We need the middle housing of a servo motor, 30,000 a year. It joins the two end shields and sheds about 80 W from the stator. Measure z from its front end, y up.

- Stator core: 75.1 ±0.045 mm across, from z = 6.5 to 64.5, against a stop at the rear. It must not turn at 7.2 N m with the housing at 100 °C; epoxy cast in behind it helps.
- End shields: spigots 75.05 × 2.5 in front (the core swells the housing there by 0.06) and 73.99 × 2 at the rear, z = 82.5.
- Four M4 tie screws run right through at (±20.7, ±35).
- M6 mounting bolts with 10 mm heads lie on a 90 circle at 45°, keyed from behind.
- A rubber wire stem, 17.3 × 4.3 with round ends, enters from the top at z = 76.5. It needs 0.3 squeeze and a wall from 37 to 40 above the axis.
- Earth lug with a 6.5 washer at (−35.3, 18.1), z = 76; its M3 screw reaches 6.2 deep.

Stay within 82 square, the cover's size.

Nearly everything here runs the full length, so the piece is a sawn length of 6063-T6 extrusion, which also conducts heat well. The section is an 80 mm square with each corner relieved at 30°. That leaves 5.3 mm from every M6 axis, room for the 10 mm head and its key.

The bore is 75 H6, so the core is shrunk in by 0.1. Heated to 150 °C the frame grows by 75 × 23e-6 × 130 = 0.22 mm and the core drops in. At 100 °C about 0.04 of the fit is left, and none at the worst tolerances; there the epoxy must hold. At z = 64.5 the bore steps to 74, which makes the stop and the rear register.

The tie screws get 4.5 mm holes. Between a tie hole and the bore only 0.9 mm of metal is left.

A 17 × 4 slot squeezes the wire stem. A pocket 6.8 wide, open to the bore and the rear, takes the lug; its M3 hole is threaded 7.5 deep.

The model, in build123d:

```python
"""Frame."""

import math
from build123d import *

SQUARE = 80
TOP_FLAT, SIDE_FLAT = 51, 42
RELIEF_SLOPE, RELIEF_R, BODY_EDGE_R = 30, 4, 1
CLEAR = {2: 2.2, 3: 3.4, 4: 4.5}  # clearance holes by thread
PITCH = {2: 0.4, 3: 0.5, 4: 0.7}
NECK_FLAT = 24
PILOT_CHAMFER = 0.3
TIE_X = 20.7
TIE_Y = 35
TIE_M = 4
FRAME_AT, FRAME_L = 12, 82.5
FRAME_BORE, FRAME_REAR_BORE = 75, 74
EARTH, EARTH_AT, EARTH_POCKET_W = (-35.3, 18.1), 88, 6.8  # the earth point, in a pocket of the rear end
EARTH_M = 3
EARTH_THREAD_L = 7.5
EARTH_HOLE_L = 9
LUG_L = 11
LUG_HEADING = 24
SHEETS = 116
SHEET_T = 0.5
STACK_AT, STACK_L = 18.5, SHEETS * SHEET_T
STACK_END = STACK_AT + STACK_L
BRACKET_AT = FRAME_AT + FRAME_L
OUTLET_AT = 88.5
WINDOW = (17, 4)
ON_BASE = (Align.CENTER, Align.CENTER, Align.MIN)
UNDER_TOP = (Align.CENTER, Align.CENTER, Align.MAX)


def tan(degrees):
    return math.tan(math.radians(degrees))


def polar(r, degrees):
    return r * math.cos(math.radians(degrees)), r * math.sin(math.radians(degrees))


def corners(x, y):
    return [(x, y), (-x, y), (-x, -y), (x, -y)]


TIES = corners(TIE_X, TIE_Y)


def half_section(points):
    """The (radius, z) outline of a round piece."""
    with BuildSketch(Plane.XZ) as section:
        Polygon(*points, align=None)
    return section.sketch


def outline_points(grow=0.0, set_in=0.0):
    """Corners (x, y, radius) of the body's section: a square, relieved over the four bolts."""
    half, top = SQUARE / 2 + grow, TOP_FLAT / 2 + grow
    side = SIDE_FLAT / 2 + grow * tan(45 - RELIEF_SLOPE / 2)
    edge = max(BODY_EDGE_R + grow, BODY_EDGE_R)
    quarter = [(half, NECK_FLAT / 2, 0)] if set_in else []
    quarter += [(half - set_in, side + set_in * tan(RELIEF_SLOPE), edge), (top, side + (half - top) * tan(RELIEF_SLOPE), RELIEF_R - grow), (top, half, edge)]
    upper = quarter + [(-x, y, r) for x, y, r in reversed(quarter)]
    return upper + [(-x, -y, r) for x, y, r in upper]


def rounded_polygon(points):
    with BuildSketch() as polygon:
        Polygon(*[p[:2] for p in points], align=None)
        for x, y, radius in points:
            if radius:
                fillet(polygon.vertices().sort_by_distance((x, y, 0))[0], radius)
    return polygon.sketch


def body_outline(grow=0.0, set_in=0.0):
    return rounded_polygon(outline_points(grow, set_in))


def frame_bore_profile():
    """From the front end to the rear; the stack stops on the step."""
    front, rear, step = FRAME_BORE / 2, FRAME_REAR_BORE / 2, STACK_END - FRAME_AT
    return [(front + PILOT_CHAMFER, 0), (front, PILOT_CHAMFER), (front, step), (rear, step), (rear, FRAME_L - PILOT_CHAMFER), (rear + PILOT_CHAMFER, FRAME_L)]


def earth_pocket(z):
    """Round the earth screw, and along its lug into the bore."""
    with BuildSketch(Plane.XY.offset(z)) as pocket:
        with Locations(Vector(EARTH) + polar(LUG_L / 2, LUG_HEADING)):
            SlotCenterToCenter(LUG_L, EARTH_POCKET_W, LUG_HEADING)
    return pocket.sketch


with BuildPart() as frame:
    extrude(body_outline(), FRAME_L)
    revolve(half_section([(0, 0), *frame_bore_profile(), (0, FRAME_L)]), Axis.Z, mode=Mode.SUBTRACT)
    with Locations(*TIES):
        Cylinder(CLEAR[TIE_M] / 2, FRAME_L, align=ON_BASE, mode=Mode.SUBTRACT)
    with BuildSketch(Plane.XZ.offset(-SQUARE / 2)):
        with Locations((0, OUTLET_AT - FRAME_AT)):
            SlotOverall(*WINDOW)
    extrude(amount=SQUARE / 4, mode=Mode.SUBTRACT)
    # Earth point
    extrude(earth_pocket(EARTH_AT - FRAME_AT), BRACKET_AT - EARTH_AT, mode=Mode.SUBTRACT)
    with Locations((*EARTH, EARTH_AT - FRAME_AT)):
        Cylinder(EARTH_M / 2, EARTH_THREAD_L, align=UNDER_TOP, mode=Mode.SUBTRACT)
        Cylinder((EARTH_M - PITCH[EARTH_M]) / 2, EARTH_HOLE_L, align=UNDER_TOP, mode=Mode.SUBTRACT)

result = frame.part
```
